A wafer carrier stands on this part at the bottom of a solvent bath. It must stand level, with liquid able to move and drain beneath it.

- Bath: 330 mm wide and 240 mm front to back inside. From both sides the floor falls at 5 degrees to a level gutter, 70 mm wide, that runs front to back along the middle.
- A strainer near the middle of the gutter has a nut that stands 9.2 mm above the gutter's floor. Nothing may rest on it.
- Carrier: 143 mm long, up to 2 kg loaded.
- The bath is filled to 110 mm above the carrier's foot with at most 11 litres.
- It is taken out by hand, in gloves, to reach the strainer.
- Acetone, isopropanol and NMP at 15 to 35 °C; nothing may shed particles or hold liquid.
- Quantity: 40 a year.

The sloping floor can itself carry a flat plate level, so the grid needs no feet. It is a 3 mm sheet of 316L, laser cut and electropolished, with no bends or welds to hold liquid.

At 313 x 223 mm it has 8.5 mm to each wall, and its two side edges rest on the slopes. Its underside is then 10.6 mm above the gutter, 1.4 mm over the strainer's nut before it sags; a grid 35 mm narrower would sink onto the nut. The top is at 13.6 mm, so 110 mm of solvent takes 9.4 litres.

Two rows of twelve slots, 85 x 8 mm, let liquid through. Where they cross the span, 53 mm of metal is left. A 2 kg carrier in the middle gives at most 19.6 x 313 / 4 = 1,530 N·mm, or 19 MPa. Near a free edge it may be about twice that.

The sheet's thickness is set by sag, to keep it off the strainer's nut. Taken as 53 mm wide all along, it sags 19.6 x 313³ / (48 x 193,000 x 119.3) = 0.54 mm under the carrier and 0.22 mm under its own 1.3 kg. That is about 0.8 mm in all, and leaves 0.6 mm of the gap. A 2 mm sheet would be strong enough but too limp: on the same sum it sags 2.3 mm, which is up to 0.9 mm more than the gap.

Two 25 mm holes, 75 mm apart, take gloved fingers. Each widens a slot and leaves 8.5 mm of metal on either side.

CAD program (FreeCAD, mm):

```python
"""Bath grid."""

import FreeCAD as App
import Part
from FreeCAD import Vector

PLATE = 3  # 2 could sag onto the strainer's nut
CORNER_R = 5
GRIP_D = 25
BATH = (333, 243)
GRID_GAP, GRID_SLOT, GRID_PITCH = 10, (85, 8), (25, 95)
size = BATH

width, length = size[0] - 2 * GRID_GAP, size[1] - 2 * GRID_GAP
plate = Part.makeBox(width, length, PLATE, Vector(-width / 2, -length / 2, 0))
corners = [e for e in plate.Edges if abs(e.Length - PLATE) < 1e-6]
plate = plate.makeFillet(CORNER_R, corners)

# One slot, long side along y
r = GRID_SLOT[1] / 2
h = GRID_SLOT[0] / 2 - r
outline = Part.Wire([
    Part.LineSegment(Vector(r, -h, 0), Vector(r, h, 0)).toShape(),
    Part.Arc(Vector(r, h, 0), Vector(0, h + r, 0), Vector(-r, h, 0)).toShape(),
    Part.LineSegment(Vector(-r, h, 0), Vector(-r, -h, 0)).toShape(),
    Part.Arc(Vector(-r, -h, 0), Vector(0, -h - r, 0), Vector(r, -h, 0)).toShape(),
])
slot = Part.Face(outline).extrude(Vector(0, 0, PLATE))

columns, rows = width // GRID_PITCH[0], length // GRID_PITCH[1]
slots = [
    slot.translated(Vector((i - (columns - 1) / 2) * GRID_PITCH[0],
                           (j - (rows - 1) / 2) * GRID_PITCH[1], 0))
    for i in range(columns)
    for j in range(rows)
]
plate = plate.cut(slots)

# Finger grips, turned so that their seams fall inside the slots
grips = []
for x in (-1.5 * GRID_PITCH[0], 1.5 * GRID_PITCH[0]):
    centre = Vector(x, -GRIP_D, 0)
    grip = Part.makeCylinder(GRIP_D / 2, PLATE, centre)
    grip.rotate(centre, Vector(0, 0, 1), 90)
    grips.append(grip)

result = plate.cut(grips)
Part.show(result)
```
